- Carries a driver board on a clamped switch cell, and returns 1,000 A gate pulses of a few microseconds.
- Datum: the top of the cell's lid, flat between 73.4 and 80 mm diameter. The part is joined there in a brazing furnace, outside the gas seal.
- Inside it stands a pole head, 63 mm across, at the same potential.
- Board: its underside is 6 mm below the datum. Its window is 84 mm across, with notches out to radius 47 mm, 17 mm wide at their ends. Contact lands run from there to radius 58 mm.
- Four M3 nuts on the board, 90° apart on a 106 mm circle.
- Below the datum, the ceramic is 80 mm across; a rib of 89 mm starts 9.1 mm down and needs 2 mm of air.
- The gate terminal, also 80 mm across, lies in the ceramic 4 mm below the datum, about 20 V from this part, and must not touch it. Its own four tabs and nuts sit midway between this part's, which makes eight on the circle.
- Load: 25 N at the board's edge, 161 mm from the axis, so 4 N m.
- Quantity: 3,000 a year.

Four nuts and a tilting load suggest a ring with four tabs. Copper would come out of the furnace soft; phosphor bronze keeps an estimated yield of 150 MPa, so I use it 1 mm thick. Whether the tabs bear the 4 N m is to be tested.

The ring is 76.6 mm outside and 65.6 mm inside, and rests on a 1.6 mm wide band of the lid. Each tab widens from 12.8 mm at the ring to 19 mm at its end, leaving about 0.6 mm each side in the notch. Together the tabs give 51 mm² for the pulse.

Between radius 41.6 and 42.3 mm each tab steps down 7 mm, so its top meets the board and its underside stays 2.1 mm above the rib. On its way down, the step's inner face passes the gate terminal's edge, at radius 40 mm, with about 1.5 mm of air. The holes are 4 mm for M3, to take up position errors. The blank is laser cut and pressed in a simple tool with 1 mm bends, and holes and outline follow after forming.

The model, in build123d:

```python
"""Cathode flange. Lies on the border of the cell's lid, outside the seal. It returns the gate current and carries the board."""

import math
from build123d import *

CELL_H = 26
POLE_HEAD = 2
TAB_T = 1
FLANGE_D, FLANGE_HOLE_D, BEND_R = 76.6, 65.6, 1
CATHODE_STEP_R = (41.6, 42.3)
TAB_ANGLE, BOLT_R, BOLTS = 19, 53, 8
TAB_END, TAB_CORNER_R, TAB_HOLE_D = 57, 1, 4
Z_BOARD = 18
Z_CATHODE_FLANGE = CELL_H - POLE_HEAD
CATHODE_RISE = Z_BOARD - TAB_T - Z_CATHODE_FLANGE
CATHODE_TAB = list(zip(CATHODE_STEP_R, (0, CATHODE_RISE)))


def wedge(reach, angle):
    """Corners of a sector along +x, cut off square."""
    half = reach * math.tan(math.radians(angle / 2))
    return (0, 0), (reach, -half), (reach, half)


def dish(corners, radius, thickness, bend_r):
    """A round sheet whose middle lies on z = 0, pressed up or down through corners (radius, rise)."""
    with BuildPart() as part:
        with BuildSketch(Plane.XZ):
            with BuildLine():
                path = [(0, 0), *corners, (radius, corners[-1][1])]
                FilletPolyline([(r, z + thickness / 2) for r, z in path], radius=bend_r + thickness / 2)
            trace(line_width=thickness)
        revolve(axis=Axis.Z)
    return part.part


outside = FLANGE_D
bore = FLANGE_HOLE_D
step = CATHODE_TAB
thickness = TAB_T

with BuildPart() as part:
    add(dish(step, TAB_END + 2, thickness, BEND_R))
    with BuildSketch() as outline:
        Circle(outside / 2)
        with PolarLocations(0, BOLTS // 2):
            Polygon(*wedge(TAB_END, TAB_ANGLE), align=None)
        fillet(outline.vertices(), TAB_CORNER_R)
        Circle(bore / 2, mode=Mode.SUBTRACT)
        with PolarLocations(BOLT_R, BOLTS // 2):
            Circle(TAB_HOLE_D / 2, mode=Mode.SUBTRACT)
    extrude(amount=CELL_H, both=True, mode=Mode.INTERSECT)

result = part.part
```
